A hand drill's wooden handle sits on a steel sleeve, and the wood needs protection against splitting where the two meet. Please design the piece that binds it and closes the step between them; 8,000 a year.

Datum: a shoulder on the sleeve. Behind it the sleeve is 14.5 mm in diameter. The handle's tenon begins at 12.6 mm, is 19.2 mm in diameter and 18 mm long, with a wall of 3.1 mm of beech; then the handle widens to 24.6 mm. Two radial pins of 3 mm, 90 degrees apart, pass through your piece, tenon and sleeve at 23.6 mm.

Ahead of the shoulder a loose nut with a 15.4 mm bore slides on the sleeve. It must not run back over your piece.

The user leans on the handle with 60 N, 61 mm behind the datum. Hands and damp air touch it every day.

The tenon's thin wall needs a closed hoop. I deep-draw it from 0.6 mm brass C260, which draws well and doesn't rust, and nickel-plate it. Drawing leaves stresses in the brass, and the tight tenon adds to them; damp air with a trace of ammonia can then crack the hoop. So the ferrule must be stress-relieved between drawing and plating, for an hour at about 260 °C.

The wide end is 20.3 mm outside and 19.1 mm inside, so it presses on the tenon with 0.1 mm of interference. It covers 16.5 mm of the tenon's 18 mm and stops 1.5 mm short of the handle's shoulder, so the wood can't hold it off its seat.

The neck is 14.6 mm inside and slips over the sleeve. Its 15.8 mm outside is larger than the nut's bore, so the nut stops against it. A short cone joins the two diameters, with large radii for drawing. The whole piece is 29 mm long.

Two 3 mm holes take the pins, which keep the ferrule from working loose when the wood shrinks.

The model, in FreeCAD:

```python
"""Ferrule.

z runs toward the handle from the neck's front end, which lies 0.1 mm behind the sleeve's shoulder.
FERRULE_X, HANDLE_X and HANDLE_PIN_X count from the drill's own origin, 64.4 mm ahead of that shoulder.
"""

from math import atan2, sin, tan
import FreeCAD as App
import Part
from FreeCAD import Vector

SLEEVE_SEAT_D = 14.5  # the ferrule's neck sits on it, against the shoulder
FERRULE_X, FERRULE_L, FERRULE_D, FERRULE_T, FERRULE_STEP = 64.5, 29, 20.3, 0.6, (6.5, 10.5)
HANDLE_X = 77
HANDLE_PIN_D, HANDLE_PIN_L, HANDLE_PIN_X, HANDLE_PIN_ANGLE = 3, 5, HANDLE_X + 11, 45  # two pins through ferrule, tenon and sleeve, clear of the drill bits kept in the hollow handle
FERRULE_NECK_D = SLEEVE_SEAT_D + 0.1 + 2 * FERRULE_T


def section(points):
    """The half section of a round piece."""
    outline = [Vector(p[0] / 2, 0, p[1]) for p in points]
    edges = []
    here = outline[-1]  # a sharp corner
    for i, p in enumerate(points):
        corner = outline[i]
        if len(p) < 3:
            edges.append(Part.LineSegment(here, corner).toShape())
            here = corner
            continue
        radius = p[2]
        back = (outline[i - 1] - corner).normalize()
        ahead = (outline[i + 1] - corner).normalize()
        half_angle = back.getAngle(ahead) / 2
        start = corner + back * (radius / tan(half_angle))
        middle = corner + (back + ahead).normalize() * (radius / sin(half_angle) - radius)
        end = corner + ahead * (radius / tan(half_angle))
        edges.append(Part.LineSegment(here, start).toShape())
        edges.append(Part.Arc(start, middle, end).toShape())
        here = end
    return Part.Face(Part.Wire(edges))


def handle_pin_places(x):
    """The pins' outer ends, z outward, in a piece that begins at x; the three pieces are drilled together, but each lists its own holes"""
    return [
        App.Placement(Vector(0, 0, 0), App.Rotation(Vector(0, 0, 1), side * HANDLE_PIN_ANGLE))
        * App.Placement(Vector(FERRULE_D / 2, 0, HANDLE_PIN_X - x), App.Rotation(Vector(0, 1, 0), 90))
        for side in (1, -1)
    ]


def ferrule_wall(inside):
    """The ferrule's outer or inner face, from its neck to its rim."""
    t = FERRULE_T * inside
    shift = t * tan(atan2((FERRULE_D - FERRULE_NECK_D) / 2, FERRULE_STEP[1] - FERRULE_STEP[0]) / 2)
    return [(FERRULE_NECK_D - 2 * t, 0), (FERRULE_NECK_D - 2 * t, FERRULE_STEP[0] + shift, 4 + t), (FERRULE_D - 2 * t, FERRULE_STEP[1] + shift, 5 - t), (FERRULE_D - 2 * t, FERRULE_L)]


ferrule = section(ferrule_wall(False) + ferrule_wall(True)[::-1]).revolve(Vector(0, 0, 0), Vector(0, 0, 1), 360)
for place in handle_pin_places(FERRULE_X):
    # the cutter stands 1 mm proud of the ferrule
    pin = Part.makeCylinder(HANDLE_PIN_D / 2, HANDLE_PIN_L + 1, Vector(0, 0, -HANDLE_PIN_L))
    ferrule = ferrule.cut(pin.transformed(place.toMatrix()))

result = ferrule
Part.show(result)
```
